When the arm of a hand-lever shear reaches the bottom of its swing, a finger on it strikes an M16 adjustable stop, and this part must hold that stop at the far end of the machine's bed. Taking the bed's inner side and the table surface as datum, the bed tube ends here 0 to 120 mm out and 6 to 86 mm down; a blade seat runs on past it at 120 to 163 mm, down to 45 mm; a leg's cap touches it at 41 to 131 mm, 86 to 96 mm down; and a 15 × 50 mm tie bar meets it at 148 to 163 mm, 130 to 180 mm down. The stop's axis is 200 mm out and 135 mm down and pushes away from the bed with 7.8 kN, more when the arm strikes it, while a sheet cover lies against the part at 239 mm with M6 screws 123 and 173 mm down; we build 200 machines a year.

The stop stands well outside the bed, so one plate both closes the bed's end and reaches out to it as an ear. It is laser-cut from 20 mm S235, drilled, tapped and welded on. The thickness gives the M16 stop screw 20 mm of thread and leaves room for two M6 threads in the outer edge, where the cover is screwed.

A notch of 43 × 45 mm lets the blade seat pass, and the ear runs up to the seat's underside, so that it is held there as well as at the bed and the tie bar. From the tie's outer face the stop is 37 mm out: 7.8 kN × 37 mm over a section 146 mm high and 20 mm thick gives about 30 MPa if the full height shares the load. That leaves a reserve for the arm's blow.

A 6.8 mm hole vents the bed while its end is welded shut. The inner part of the plate reaches 210 mm down.

The model, in CadQuery:

```python
"""Far end plate."""

import cadquery as cq

PITCH = {5: 0.8, 6: 1, 8: 1.25, 10: 1.5, 12: 1.75, 16: 2, 20: 2.5}  # ISO 261 coarse
TABLE_H = 760
CUT_X = 825  # the lower blade's edge
TOP_T = 6  # faced level with the blade seat after welding
BED_W = 120
BED_H = 80
BED_X = 660
SEAT_W = 43
SEAT_H = 45
END_T, END_H = 20, 210
END_FOOT = (125, -END_H)  # the end plates' corners, from the bed's inner side at the table's height
END_HEAD = ((0, -END_H), (0, 0), (BED_W, 0), (BED_W, -SEAT_H), (BED_W + SEAT_W, -SEAT_H), (BED_W + SEAT_W, -95))
COVER_X = 899
COVER_T = 2
COVER_Z = 563
COVER_SCREW_ZS = (587, 637)
LUG_BOTTOM = COVER_Z + 3 * COVER_T - TABLE_H  # the stops' plates close the cover's ends down to its floor
BUFFER_EAR = ((178, -110), (COVER_X - BED_X, -110), (COVER_X - BED_X, LUG_BOTTOM), (155, LUG_BOTTOM))
STOP_EAR = ((BED_W + SEAT_W, -SEAT_H), *BUFFER_EAR[1:])  # the down stop's ear runs up to the blade seat
VENT_D = 6.8  # lets the air out of the bed while it is welded
PIVOT_Z = 825
HUB_T = 70
STOPS_X = CUT_X + HUB_T / 2
BUFFER_Z = -200

BUFFER_HOLE = (STOPS_X - BED_X, PIVOT_Z + BUFFER_Z - TABLE_H)


def tap_drill(m):
    return round(m - PITCH[m], 1)


def tapped(at, m, depth):
    """A blind thread along -X, drilled three pitches deeper.

    The hole ends in the point of a 118 degree drill.
    """
    d = tap_drill(m)
    drilled = depth + 3 * PITCH[m]
    return (
        cq.Workplane("XY", origin=at)
        .polyline([
            (0, 0),
            (0, m / 2),
            (-depth, m / 2),
            (-depth, d / 2),
            (-drilled, d / 2),
            (-drilled - 0.3 * d, 0),
        ])
        .close()
        .revolve(360, (0, 0, 0), (1, 0, 0))
    )


result = (
    cq.Workplane("XZ")
    .polyline([*END_HEAD[:4], *STOP_EAR, END_FOOT])
    .close()
    .moveTo(*BUFFER_HOLE)
    .circle(16 / 2)
    .moveTo(BED_W / 2, -TOP_T - BED_H / 2)
    .circle(VENT_D / 2)
    .extrude(-END_T)
)

for z in COVER_SCREW_ZS:
    result = result.cut(tapped((COVER_X - BED_X, END_T / 2, z - TABLE_H), 6, 10))
```
